Inside a robot's hub motor the axle stands still while the wheel turns round it, and a 5 mm lead must get from the stator to the inboard end. From the tyre's middle, an arm with a 16 mm seat and a flat clamp plate, 6.5 mm from the axis, grips it from 70 to 102 mm inboard; a 17 × 30 × 7 lip seal starts 29.5 inboard, a 6203 bearing lies from 28 to 16 inboard and must locate the wheel both ways, a keyed stator with a 20 mm bore runs from 9 inboard to 7 outboard, and a floating 6202 with a 0.7 mm wave washer starts 9 outboard. It resists 10 N m and a kerb blow of 1.15 kN at the tyre's middle; yearly need is 1,200.

Nearly everything here is round and shares one axis, so the axle is turned from C45; only the flat, keyway and lead slot are milled. Zinc plating protects it.

The diameters step down both ways from a 23 mm collar. The 6203 sits between that collar and a circlip groove, while the 6202 slides on its seat. Both seats are 0.02 mm under the bearings' bores, so no pressing force passes through the balls.

An 8 mm bore takes the lead, which enters by a 7 × 15 mm slot opposite the keyway. The 32 mm flat stops rotation under the clamp. The blow bends the axle most at the arm's face: 1.15 kN × 70 mm is 80 N m, or about 240 MPa in the flattened tube, below C45's yield of about 300.

The model, in build123d:

```python
"""Axle. Fixed hollow axle: a flat for the clamp, a key for the stator, and a slot where the lead leaves the bore. Both bearings slide on, so no press goes through the balls or over the seal's track.
The 6203 lies between the collar and a circlip, and holds the wheel both ways; the 6202 floats."""

from build123d import *

X = Vector(1, 0, 0)
Y = Vector(0, 1, 0)
UP = (Align.CENTER, Align.CENTER, Align.MIN)
BEARINGS = {6202: (15, 21.4, 35, 11), 6203: (17, 24.4, 40, 12)}  # bore, inner ring, outside, width
LEAD_IN = 0.5
SEATS = {number: (bore - 0.02, outside - 0.02, width) for number, (bore, _, outside, width) in BEARINGS.items()}  # the inner ring slides on its shaft, the outer is pressed into N7; and the width
WEB_Z = 9
COLLAR_Z, COLLAR_D, COLLAR_L = -16, 23, 7
COVER_BEARING_Z = COLLAR_Z - BEARINGS[6203][3]
AXLE_GROOVE = (16.2, 1.1)
AXLE_D, AXLE_END, AXLE_BORE, AXLE_STEP, AXLE_FLAT = 16, -102, 8, -40, 6.5
STATOR_SEAT_D = 20
BOND_GAP = 0.06
KEY_W, KEY_L, KEY_DEPTH, KEY_Z = 6, 14, 3.5, 0  # DIN 6885
LEAD_SLOT_W = 7
LEAD_SLOT_L = 15
LEAD_SLOT_Z = -1.5
WAVE_WASHER = (15.2, 20, 0.7)  # bore, outside, working height
ARM_W = 32


def at(point, way, across=None):
    return Location(Plane(origin=point, z_dir=way, x_dir=across))


CLAMP_AT = at((0, -AXLE_FLAT, AXLE_END + ARM_W / 2), -Y, X)


def half_section(outline):
    """The half section of a round piece about z, from corners (diameter, height) or (diameter, height, chamfer)."""
    spots, points = [Vector(c[0] / 2, c[1]) for c in outline], []
    for k, corner in enumerate(outline):
        neighbours = (spots[k - 1], spots[(k + 1) % len(spots)])
        points += [spots[k] + (p - spots[k]).normalized() * corner[2] for p in neighbours] if len(corner) > 2 else [spots[k]]
    with BuildSketch(Plane.XZ, mode=Mode.PRIVATE) as section:
        with BuildLine():
            Polyline(*points, close=True)
        make_face()
    return section.sketch


inner, (outer, _, width) = SEATS[6203][0], SEATS[6202]
tip, shoulder, (root, slot) = WEB_Z + width - LEAD_IN, WEB_Z - WAVE_WASHER[2], AXLE_GROOVE
groove = [(inner, COVER_BEARING_Z - slot), (root, COVER_BEARING_Z - slot), (root, COVER_BEARING_Z), (inner, COVER_BEARING_Z)]
with BuildPart() as axle:
    revolve(half_section([(AXLE_BORE, AXLE_END), (AXLE_D, AXLE_END, LEAD_IN), (AXLE_D, AXLE_STEP - 2), (inner, AXLE_STEP), *groove, (inner, COLLAR_Z), (COLLAR_D, COLLAR_Z), (COLLAR_D, COLLAR_Z + COLLAR_L),
                          (STATOR_SEAT_D - BOND_GAP, COLLAR_Z + COLLAR_L), (STATOR_SEAT_D - BOND_GAP, shoulder, LEAD_IN), (outer, shoulder), (outer, tip, LEAD_IN), (AXLE_BORE, tip)]), Axis.Z)
    with Locations(CLAMP_AT):
        Box(AXLE_D, ARM_W, AXLE_D, align=UP, mode=Mode.SUBTRACT)
    with BuildSketch(Plane.XZ.offset(STATOR_SEAT_D / 2 - KEY_DEPTH)):
        with Locations((0, KEY_Z)):
            SlotOverall(KEY_L, KEY_W, rotation=90)
    extrude(amount=COLLAR_D, mode=Mode.SUBTRACT)
    with BuildSketch(Plane.XZ):
        with Locations((0, LEAD_SLOT_Z)):
            SlotOverall(LEAD_SLOT_L, LEAD_SLOT_W, rotation=90)
    extrude(amount=-COLLAR_D, mode=Mode.SUBTRACT)

result = axle.part
```
